The pushing rod of a press cylinder, 200 a year. z = 0 is its rear end.

- Carrier behind it: flat seat, 51 to 68 mm in diameter, at z = 0, in a 68 mm bore 9 mm deep. A 4 mm pin stands 6 mm out on a 59 mm circle at 90°.
- A ring nut with a 63.5 mm bore passes over the rod from the front and clamps it with 27 kN at z = 10.
- Inside: a 32 mm screw enters to z = 231 at most. A 47.7 mm plastic bush near its tip slides in the rod.
- Guide: 63 mm bronze bore and a rubber wiper, both running on the rod.
- Tool face at z = 374: 20 H8 bore, M16 x 1.5 behind it, six M6 on a 36 mm circle, and a 4 mm pin hole at 90°.
- Loads: 25 kN pushing; a 50 kg tool, also horizontal.
- Dust and coolant splash at the front.

Two demands pull apart: a hard, rust-resistant skin for guide and wiper, and a core that takes threads. 42CrMo4 answers both. The running face is induction-hardened to 54 HRC, ground and hard-chromed, while the tapped end keeps a tough core.

The screw calls for a hollow rod. A 48 mm bore, 232 mm deep, guides the bush; a 46 mm drilling ends at 235, 4 mm beyond the screw's deepest point. The front 139 mm stay solid for the tool threads.

The outside is ground to 62.91 mm; 0.02 mm of chrome all round brings it to 62.95 mm, within 63 f7 (62.94 to 62.97 mm). The thinnest ring, at the undercut by the collar, has 1,249 mm²: 25,000 / 1,249 = 20 MPa.

A 68 mm collar, 10 mm long, takes thrust on its rear face and the nut on its front, so nothing grips the chrome. Collar, bore and running face are ground in one holding. Both ends are drilled in one jig, which lines the tool's pin hole up with the rear one.

The part in build123d (millimetres):

```python
"""Ram."""

import math
from build123d import *

PITCH = {3: 0.5, 4: 0.7, 5: 0.8, 6: 1, 8: 1.25}  # ISO 261 coarse
RUN_OUT = 3  # pitches drilled past a blind thread
SLIP = 0.03
EDGE, LEAD_IN = 0.5, 1
UNDERCUT, UNDERCUT_W = 0.6, 2  # run-out for the grinding wheel, on the diameter and along it
PIN_D = 4
PIN_DEPTH = 7
OVERTRAVEL = 2
HOUSING_END_X = 68
REAR_BUMPER_L = 13
BUMPER_SUNK = 3
NUT_FLANGE_T = 12
NUT_X = HOUSING_END_X - BUMPER_SUNK + REAR_BUMPER_L + OVERTRAVEL
CARRIER_X = NUT_X + NUT_FLANGE_T
RAM_SEAT_Z = 55
RAM_COLLAR_D = 68
RAM_COLLAR_L = 10
RAM_PIN_CIRCLE, RAM_PIN_ANGLE = 59, 90
RAM_D, RAM_FACE_X = 63, 521
RAM_PLAY = 0.09  # 63 f7 with its chrome
RAM_X = CARRIER_X + RAM_SEAT_Z
RAM_L = RAM_FACE_X - RAM_X
RAM_BORE, RAM_BORE_L, RAM_DRILL, RAM_DRILL_L = 48, 232, 46, 235  # ground as far as the tip bush runs
TOOL_BORE, TOOL_BORE_L = 20, 10  # 20 H8; this face takes the station's load cell or punch
TOOL_THREAD, TOOL_PITCH, TOOL_THREAD_L = 16, 1.5, 32
TOOL_BOLT, TOOL_BOLT_THREAD, TOOL_CIRCLE, TOOL_BOLT_ANGLES = 6, 12, 36, range(0, 360, 60)  # with a 4 H7 pin hole in line with the tail's
RAM_OUTSIDE = [(RAM_COLLAR_D - SLIP, 0, EDGE), (RAM_COLLAR_D - SLIP, RAM_COLLAR_L), (RAM_D - RAM_PLAY, RAM_COLLAR_L), (RAM_D - RAM_PLAY, RAM_L, LEAD_IN)]
RAM_HOLLOW = [(RAM_BORE, 0, LEAD_IN), (RAM_BORE, RAM_BORE_L), (RAM_DRILL, RAM_BORE_L), (RAM_DRILL, RAM_DRILL_L), (0, RAM_DRILL_L)]
RAM_UNDERCUT = (RAM_D, RAM_D - UNDERCUT, RAM_COLLAR_L, UNDERCUT_W)
RAM_BORE_UNDERCUT = (RAM_BORE, RAM_BORE + UNDERCUT, RAM_BORE_L - UNDERCUT_W, UNDERCUT_W)
RAM_SOCKET = [(0, RAM_L - TOOL_BORE_L), (TOOL_BORE, RAM_L - TOOL_BORE_L), (TOOL_BORE, RAM_L, LEAD_IN)]
HANGING = (Align.CENTER, Align.CENTER, Align.MAX)


def contour(profile, inside=False):
    """A turned profile as (radius, z) points, with its chamfers cut."""
    points = [(corner[0] / 2, corner[1]) for corner in profile]
    face = 1 if inside else -1
    chain = [(points[0][0] + face, points[0][1]), *points, (points[-1][0] + face, points[-1][1])]
    result = []
    for corner, before, (r, z), after in zip(profile, chain, points, chain[2:]):
        if len(corner) == 2:
            result.append((r, z))
            continue
        for other in (before, after):
            share = corner[2] / math.dist(other, (r, z))
            result.append((r + (other[0] - r) * share, z + (other[1] - z) * share))
    return result


def half_section(outside, inside=None):
    """The sketch of a turned piece; without an inside it is solid."""
    inside = inside or [(0, outside[0][1]), (0, outside[-1][1])]
    with BuildSketch(Plane.XZ) as section:
        with BuildLine():
            Polyline(*contour(outside), *reversed(contour(inside, True)), close=True)
        make_face()
    return section.sketch


def groove_section(mouth, floor, z, width):
    clear = mouth + math.copysign(1, mouth - floor)
    return half_section([(max(clear, floor), z), (max(clear, floor), z + width)], [(min(clear, floor), z), (min(clear, floor), z + width)])


def on_circle(diameter, angles, x=0):
    return [(x + diameter / 2 * math.cos(math.radians(a)), diameter / 2 * math.sin(math.radians(a))) for a in angles]


def drilled(d, depth):
    Cylinder(d / 2, depth, align=HANGING, mode=Mode.SUBTRACT)


def tapped(d, depth, pitch=None):
    """Blind threads at the current locations, with the tap drill running on."""
    pitch = pitch or PITCH[d]
    drilled(d, depth)
    drilled(d - pitch, depth + RUN_OUT * pitch)


with BuildPart() as ram:
    revolve(half_section(RAM_OUTSIDE, RAM_HOLLOW + RAM_SOCKET), Axis.Z)
    for groove in (RAM_UNDERCUT, RAM_BORE_UNDERCUT):
        revolve(groove_section(*groove), Axis.Z, mode=Mode.SUBTRACT)
    with Locations(*on_circle(RAM_PIN_CIRCLE, [RAM_PIN_ANGLE])), Locations(Rot(180, 0, 0)):
        drilled(PIN_D, PIN_DEPTH)
    with Locations((0, 0, RAM_L)):
        tapped(TOOL_THREAD, TOOL_THREAD_L, TOOL_PITCH)
        with Locations(*on_circle(TOOL_CIRCLE, TOOL_BOLT_ANGLES)):
            tapped(TOOL_BOLT, TOOL_BOLT_THREAD)
        with Locations(*on_circle(TOOL_CIRCLE, [RAM_PIN_ANGLE])):
            drilled(PIN_D, PIN_DEPTH)

result = ram.part
```
